A camera head tilts between two cheeks on short axles. At each cheek one small insert must hold the axle's bearing and keep water out of the cheek. Depths count inward from the cheek's outer face.

- Cheek: 3 mm thick, bored 12 mm to a depth of 2.3 mm, then 11.5 mm.
- The head's side starts at 3.3 mm and has a recess 12 mm across and 2.3 mm deep. The head turns; the insert doesn't.
- Bearing: 6 x 10 x 3 mm, flush with the outer face. Its inner ring must turn free.
- Axle: 5.98 mm, smooth stainless, turning slowly through 280 degrees.
- Seal: a 6 x 1 mm O-ring, with low drag, against 25 m of water from the head's side.
- 80 a year.

The cheek is as thick as the bearing is long, so the O-ring has to sit beyond it. I let the insert reach into the head's recess: it is 5.3 mm long and ends 0.3 mm short of the recess's floor.

The outside is 11.98 mm for the first 2.3 mm, which stops on the cheek's step, then 11.4 mm. Retaining compound holds and seals it. The bearing sits in a 10 mm seat, 3 mm deep, and a 0.2 mm relief behind it keeps the inner ring free.

The O-ring's groove is 7.72 mm across and 1.1 mm wide. On a 5.98 mm axle that leaves 0.87 mm for a 1 mm cord, a squeeze of 13 per cent, light enough for a turning axle. A 0.5 mm wall closes the groove.

It is turned from 6061-T6; seat, bore and groove come from one chucking, so they share an axis.

The part in CadQuery (millimetres):

```python
"""Seal carrier."""

import cadquery as cq

LEAD_IN = 0.3
PRESS = 0.02
PLAY = 0.1
CHEEK = 3
CARRIER_D, CARRIER_SEAT, CARRIER_NOSE, CARRIER_LENGTH = 12, 2.3, 11.4, 5.3  # holds a tilt bearing and its O-ring
STUB_D = 6
STUB_GROOVE = (7.72, 1.1, 0.5)


def groove(r, z, depth, width):
    """The corners of an O-ring groove about z in a spigot of radius r, or in a bore of that radius if depth is negative."""
    return [(r, z - width / 2), (r - depth, z - width / 2), (r - depth, z + width / 2), (r, z + width / 2)]


def make_seal_carrier():
    """From the cheek's outer face, at z = 0, inward along -z: the bearing's seat, room for its inner ring, and the groove of the O-ring in which the axle turns."""
    (d, width, wall), r, lip = STUB_GROOVE, (CARRIER_D - PRESS) / 2, (STUB_D + PLAY) / 2
    return (
        cq.Workplane("XZ")
        .polyline([
            (5, -LEAD_IN),
            (5 + LEAD_IN, 0),
            (r, 0),
            (r, -CARRIER_SEAT),
            (CARRIER_NOSE / 2, -CARRIER_SEAT),
            (CARRIER_NOSE / 2, -CARRIER_LENGTH + LEAD_IN),
            (CARRIER_NOSE / 2 - LEAD_IN, -CARRIER_LENGTH),
            (lip, -CARRIER_LENGTH),
            *groove(lip, wall + width / 2 - CARRIER_LENGTH, lip - d / 2, width),
            (lip, -CHEEK - 0.2),
            (4.2, -CHEEK - 0.2),
            (4.2, -CHEEK),
            (5, -CHEEK),
        ])
        .close()
        .revolve(360, (0, 0, 0), (0, 1, 0))
    )


result = make_seal_carrier()
```
